- Gives a small toy robot grip on hard, dry indoor floors.
- Sits on a plastic wheel rim 9.4 mm wide, 22.2 mm across at its inner end and 21.9 mm at its outer end. The rim is smooth and has no flanges.
- The wheel's axis should run 13.5 to 14 mm above the floor.
- The wheel turns in a well of 14.8 mm radius. The well's inner wall is 5.7 mm from the middle of the tyre.
- Drive torque reaches 35 mN m before a clutch slips; the robot weighs at most 6 N.
- It must stay on without help when a child rubs or pulls at it.
- Two per robot, 300,000 a year.

With no flanges to hold it, the tyre is stretched over the rim and glued to it. I mould it in TPE, which grips a floor, stretches over the rim and runs on an ordinary injection machine.

The bore is 21.0 mm in the middle and 21.2 mm at the sides. On a rim of about 22 mm that is about 5% of stretch in the middle, the tightest place. The bore opens both ways, so it leaves both mould halves, and the tyre fits either way round.

That stretch carries the drive, but not a child's pull. The stretch falls off toward the tread and the sides, and averages about 4%. With a modulus of about 3 MPa, 4% over the 24 mm² of section under the ribs gives 2.9 N of hoop tension, which presses the tyre on the rim with 2π × 2.9 = 18 N in all. At a friction of 0.6 that holds 120 mN m against the clutch's 35, but only 11 N sideways, and a child can pull with 50 N. Stretch alone would miss that need by some 39 N, so I have the tyre glued as well. Its bore is wiped with a primer that suits the TPE, and once it sits on the rim, thin cyanoacrylate is run under both edges all round. Even if the glue creeps in only 1 mm, it bonds 2 × π × 22 × 1 = 138 mm², which the whole 50 N loads with under 0.4 MPa; on primed TPE such a bond holds 1 MPa or more. It is weaker in peel, so no part of either edge may be left loose for a finger to start at.

Moulded at 27 mm outside, it grows to just under 28 mm once stretched. That keeps the axle in its height band and still clears the 29.6 mm well. The width is 10 mm, which leaves 0.7 mm to the well's inner wall.

Forty-eight ribs across the tread, 0.6 mm deep, give it bite. The tread falls slightly toward both sides for draft, with the parting round its middle.

The part in build123d (millimetres):

```python
"""Tyre."""

from math import cos, radians, sin, tan
from build123d import *

DRAFT, TAPER = 1.0, 0.8  # of walls, and of bosses and holes
WHEEL_D = 27
WHEEL_W = 10
RIM_D = 22
TREAD_RIBS = 48


def polar(start, reach, angle):
    return start[0] + reach * cos(radians(angle)), start[1] + reach * sin(radians(angle))


Z = Vector(0, 0, 1)
CUT = Mode.SUBTRACT


def peg(at, d, length, way=Z, draft=TAPER):
    """A round boss or hole, d across at its start, that narrows by the draft."""
    return Solid.make_cone(d / 2, d / 2 - length * tan(radians(draft)), length, Plane(at, z_dir=way))


def ribbed(diameter, ribs, depth, z):
    quarters = ((0, -0.3), (0, 0.3), (depth, 0.38), (depth, 0.62))
    return Wire.make_polygon([(*polar((0, 0), diameter / 2 - down, (k + part) * 360 / ribs - 90), z) for k in range(ribs) for down, part in quarters])


def tread(diameter, ribs, depth, width):
    return Solid.make_loft([ribbed(diameter - abs(z) * 0.03, ribs, depth, z) for z in (-width / 2, 0, width / 2)], ruled=True)


with BuildPart() as tyre:
    add(tread(WHEEL_D, TREAD_RIBS, 0.6, WHEEL_W))
    # the bore is stretched over the rim and glued to it
    add([peg((0, 0, 0), RIM_D - 1, WHEEL_W, Z * s, -DRAFT) for s in (1, -1)], mode=CUT)

result = tyre.part
```
